At the bottom of a vegetable peeler's drum, a turning plate carries 6 kg of produce and a layer of grit compound, 1.5 mm thick, that does the peeling. Heights count from the fixed floor around it.
- It must lift and turn the produce over, not just spin under it.
- Drum radius 159 mm; ribs from 30 mm up reach in to 156 mm, an inlet higher up to 154.4 mm. The plate is lifted out past both. Peel must pass its edge, garlic cloves must not.
- Hub: 32 mm collar, with a 44 mm flange beneath whose top lies at 38 mm.
- Three straight sweepers, 12 mm high, are welded below it from radius 80 to 150 mm, at 60°, 180° and 300°. They run 4 mm above the floor.
- Floor crown 12 mm high, to radius 76 mm; shaft seals up to 20 mm.
- 330 rpm, 20 N m in a jam, 200 N from a hand at the edge.
- Wet, with detergent. Yearly need: 2,000.

Hub and sweepers are welded on and everything is wet, so the plate is stainless 304, 3 mm thick, pressed from a laser-cut blank.

The radius is 154 mm. That leaves a 5 mm gap for peel, 2 mm at the ribs and 0.4 mm at the inlet when it is lifted out.

The sweepers want a flat underside at 16 mm, the hub wants one at 38 mm. A dome 22 mm high joins the two. It is flat to radius 24 mm, where the hub's flange sits, and falls in two soft arcs to radius 74 mm, just inside the sweepers. It also clears the floor's crown and keeps falling water off the seals.

Three lobes lift the produce. Each rises gently toward the edge, to about 11 mm there, and lies between two sweepers. Wide arcs stretch the sheet little. The 32.3 mm centre hole fits the hub's collar; in a jam the weld there carries 20 / 0.016 = 1,250 N round 100 mm.

The model, in FreeCAD:

```python
"""Peeling disc."""

import FreeCAD as App
import Part
from FreeCAD import Vector
from math import asin, cos, sin

DISC_R = 154
DISC_T = 3
LOBE_AT = 170
LOBE_R = 95
LOBE_H = 12
LOBES = 3
DOME_TOP = 24
DOME_R = 74
DOME_H = 22
DISC_HOLE = 32.3


def hump(top, foot, height, lift):
    """A round rise, flat to radius top, that falls in two arcs to radius foot; raised by lift."""
    arc = ((foot - top) ** 2 + height**2) / (4 * height)
    turn = asin((foot - top) / 2 / arc)

    def brow(angle):
        return Vector(top + (arc + lift) * sin(angle), 0, height - arc + (arc + lift) * cos(angle))

    def hollow(angle):
        return Vector(foot - (arc - lift) * sin(angle), 0, arc - (arc - lift) * cos(angle))

    corners = [
        Vector(foot, 0, lift),
        Vector(foot, 0, -10),
        Vector(0, 0, -10),
        Vector(0, 0, height + lift),
    ]
    if top:
        corners.append(Vector(top, 0, height + lift))
    edges = [
        Part.Arc(brow(0), brow(turn / 2), brow(turn)).toShape(),
        Part.Arc(brow(turn), hollow(turn / 2), Vector(foot, 0, lift)).toShape(),
    ]
    edges += Part.makePolygon(corners).Edges
    return Part.Face(Part.Wire(edges)).revolve(Vector(0, 0, 0), Vector(0, 0, 1), 360)


def disc_form(lift):
    """All that lies under the disc's domed and lobed surface, raised by lift; z = 0 is the underside of its flat."""
    lobe = hump(0, LOBE_R, LOBE_H, lift).translated(Vector(LOBE_AT, 0, 0))
    lobes = [lobe.rotated(Vector(0, 0, 0), Vector(0, 0, 1), i * 360 / LOBES) for i in range(LOBES)]
    flat = Part.makeCylinder(LOBE_AT + LOBE_R + 5, 20 + lift, Vector(0, 0, -20))
    return flat.fuse(hump(DOME_TOP, DOME_R, DOME_H, lift)).fuse(lobes)


under = 0
over = DISC_T
bore = DISC_HOLE
radius = DISC_R

base = Vector(0, 0, -2 * DOME_H)
ring = Part.makeCylinder(radius, 4 * DOME_H, base).cut(Part.makeCylinder(bore / 2, 4 * DOME_H, base))

result = disc_form(over).cut(disc_form(under)).common(ring)
Part.show(result)
```
